Two vertical legs carry the blade guide over the sharpener's stone. Each slides in a socket on top of the housing and is locked by hand. Heights are from the cover's top face.

- Leg: 12 mm steel, passing right through.
- Lock: an M6 screw from the front, reaching 11.5 mm beyond its 34 mm knob.
- A 20 mm height nut on one leg rests on the socket's top.
- Cover: 4.5 mm thick in all, with an 18.2 mm hole; its underside can be reached.
- Drain pipe: 16 mm bore, 20 mm outside, its upper end 12 mm below the cover's top face. Water running down the leg must end up in it, not in the housing.

The worst push is 123 N sideways on the leg, 172 mm up. Two sockets per machine: 8,000 a year.

At 8,000 a year an A380 die casting pays: it gives body, lock pad and drain spout in one piece. The spigot is then turned and threaded, and the bore drilled to 12.5 mm in the same holding, so the two share one axis.

The body is 42 mm high and 24 mm wide at the foot, and its flat top seats the height nut. The M6 lock enters a pad 29 mm up; with the leg clamped, the knob stays more than 1 mm off the pad. An M18 x 1.5 spigot takes a nut under the cover, and its plain 2.5 mm neck centres it in the hole. Bending there is 123 N x 172 mm on 266 mm³, about 80 MPa. Below it a 15.8 mm nipple, 10 mm long, enters the pipe. The casting is powder coated.

CAD program (FreeCAD, mm):

```python
"""Upright socket."""

import math
import FreeCAD as App
import Part
from FreeCAD import Vector

SOCKET_D, SOCKET_H, SOCKET_BORE, LOCK_Z, PAD_W, PAD_Y = 24, 42, 12.5, 29, 13, 15
SPIGOT_D = 18
SPIGOT_L = 12
NIPPLE_D, NIPPLE_L = 15.8, 10  # takes a 20 x 2 PVC pipe


def tan(degrees):
    return math.tan(math.radians(degrees))


def polygon_face(points):
    return Part.Face(Part.makePolygon(points + points[:1]))


def turned(*points):
    """A body of revolution about z, from (radius, z) corners."""
    profile = polygon_face([Vector(x, 0, z) for x, z in points])
    return profile.revolve(Vector(0, 0, 0), Vector(0, 0, 1), 360)


def pad_core():
    length, width, height = 9, 4.4, LOCK_Z - 12
    x, y = (length - width) / 2, 3.1 - PAD_Y
    r_bottom = width / 2
    r_top = r_bottom - height * tan(2)

    middle = polygon_face([
        Vector(-x, y - r_bottom, 0),
        Vector(-x, y + r_bottom, 0),
        Vector(-x, y + r_top, height),
        Vector(-x, y - r_top, height),
    ]).extrude(Vector(2 * x, 0, 0))
    up = Vector(0, 0, 1)
    ends = []
    for center, angle in ((Vector(x, y, 0), -90), (Vector(-x, y, 0), 90)):
        half_cone = Part.makeCone(r_bottom, r_top, height, center, up, 180)
        ends.append(half_cone.rotated(center, up, angle))
    return middle.multiFuse(ends).removeSplitter()


def upright_body():
    socket = Part.makeCone(SOCKET_D / 2, SOCKET_D / 2 - 0.6, SOCKET_H)
    rim = [e for e in socket.Edges if e.BoundBox.ZMin > SOCKET_H - 0.1]
    socket = socket.makeFillet(0.8, rim)

    half, top = (PAD_W + 1) / 2, LOCK_Z + PAD_W / 2
    half_top = half - top / tan(89)
    pad = polygon_face([
        Vector(-half, 0, 0),
        Vector(half, 0, 0),
        Vector(half_top, 0, top),
        Vector(-half_top, 0, top),
    ]).extrude(Vector(0, -PAD_Y - 1, 0))
    corners = [
        e for e in pad.Edges
        if e.BoundBox.ZMin > top - 0.1 and e.BoundBox.XLength < 0.1
    ]
    pad = pad.makeFillet(PAD_W / 2 - 0.5, corners)

    # side profile, with the front face leaning back by 1 degree
    side = polygon_face([
        Vector(-PAD_W, 0, 0),
        Vector(-PAD_W, -PAD_Y - LOCK_Z * tan(1), 0),
        Vector(-PAD_W, -PAD_Y + (SOCKET_H - LOCK_Z) * tan(1), SOCKET_H),
        Vector(-PAD_W, 0, SOCKET_H),
    ]).extrude(Vector(2 * PAD_W, 0, 0))
    return socket.fuse(pad.common(side)).cut(pad_core())


r, nipple, end = SPIGOT_D / 2, NIPPLE_D / 2, -SPIGOT_L - NIPPLE_L
spigot = turned((0, 0), (r, 0), (r, r - nipple - SPIGOT_L), (nipple, -SPIGOT_L), (nipple, end + 0.5), (nipple - 0.5, end), (0, end))
bore = Part.makeCylinder(SOCKET_BORE / 2, SOCKET_H - end, Vector(0, 0, end))
lock = Part.makeCylinder(3, 2 * PAD_Y, Vector(0, 0, LOCK_Z), Vector(0, -1, 0))  # M6

result = upright_body().fuse(spigot).cut(bore).cut(lock).removeSplitter()
Part.show(result)
```
